We need the output hub of a robot's elbow. It joins a strain wave cup to the inner arm and passes 56 N m at peak, in both directions. Measure from the bearing's outer face, positive toward the motor.

- **Arm:** a recess 54 mm across with its floor at -7. Eight M4 screws on a 45 mm circle come through it into the bearing's inner ring.
- **Bearing:** bore 35, from 0 to 15.
- **Lip seal:** runs on 35 mm, from 16 to 23.
- **Cup:** seats at 27, bore 16, eight holes for M5 on a 24 mm circle. Floor and clamp ring are 6.3 mm thick together, and the screws are 16 long.
- **Access:** a screw with a 7 mm head goes in along the axis, from the arm's side.

It runs greased and enclosed. Sixty a year.

The cup's eight screws decide the material. At 9 kN each and friction of 0.15 they grip 8 x 9,000 x 0.15 x 0.012 = 130 N m, over twice the peak. That preload is too much for class 8.8, so the screws are of class 12.9. They need a strong thread, so the hub is C45 steel. The M5 threads are 12.5 mm deep, and the screws use 9.7.

The seats for bearing, seal and cup are turned in one chucking, because the cup must run true to the bearing. One diameter of 34.98 mm serves both bearing and seal, and a 1 mm chamfer leads it through the seal's lip. A spigot of 15.98 mm, 4 mm long, centres the cup.

The flange is 53.98 across and 7 thick, and fills the space between arm and bearing. Its eight 4.5 mm holes let the arm's screws clamp it against the inner ring. A 13 mm bore passes the axial screw and leaves 3 mm of wall inside the M5 threads. The bolt circles are drilled on the mill.

The model, in CadQuery:

```python
"""Elbow hub."""

import cadquery as cq

PITCH = {3: 0.5, 4: 0.7, 5: 0.8, 6: 1, 8: 1.25, 16: 2}
TAP_DRILL = {3: 2.5, 4: 3.3, 5: 4.2, 6: 5, 8: 6.8, 16: 14}
CLEARANCE = {3: 3.4, 4: 4.5, 5: 5.5, 6: 6.6, 8: 9}
LEAD_IN = 0.5
ELBOW = dict(bore=16, boss_pcd=24, boss_screw=(5, 16), ring_bore=35, inner_pcd=45, ring_screw=4, flange=54)
HUB_L = 27
HUB_FLANGE = 7
RING_START = 22.5

j = ELBOW

body, pilot, bore = j["ring_bore"] - 0.02, j["bore"] - 0.02, j["bore"] - 3
screw = j["boss_screw"][0]
thread = 2.5 * screw

hub = (
    cq.Workplane("XY", origin=(0, 0, -HUB_FLANGE))
    .circle((j["flange"] - 0.02) / 2)
    .extrude(HUB_FLANGE)
    .faces("<Z").edges().chamfer(LEAD_IN)
    .faces(">Z").workplane()
    .circle(body / 2)
    .extrude(HUB_L)
    .faces(">Z").edges().chamfer(1)
    .faces(">Z").workplane()
    .circle(pilot / 2)
    .extrude(4)
    .faces(">Z").edges().chamfer(LEAD_IN)
    .faces(">Z").workplane()
    .hole(bore)
)

hub = (
    hub.faces("<Z").workplane(origin=(0, 0, -HUB_FLANGE))
    .polarArray(j["inner_pcd"] / 2, RING_START, 360, 8)
    .hole(CLEARANCE[j["ring_screw"]], HUB_FLANGE)
)

hub = (
    hub.copyWorkplane(cq.Workplane("XY", origin=(0, 0, HUB_L)))
    .polarArray(j["boss_pcd"] / 2, 0, 360, 8)
    .cboreHole(TAP_DRILL[screw], screw, thread, thread + 3 * PITCH[screw])
)

result = hub
```
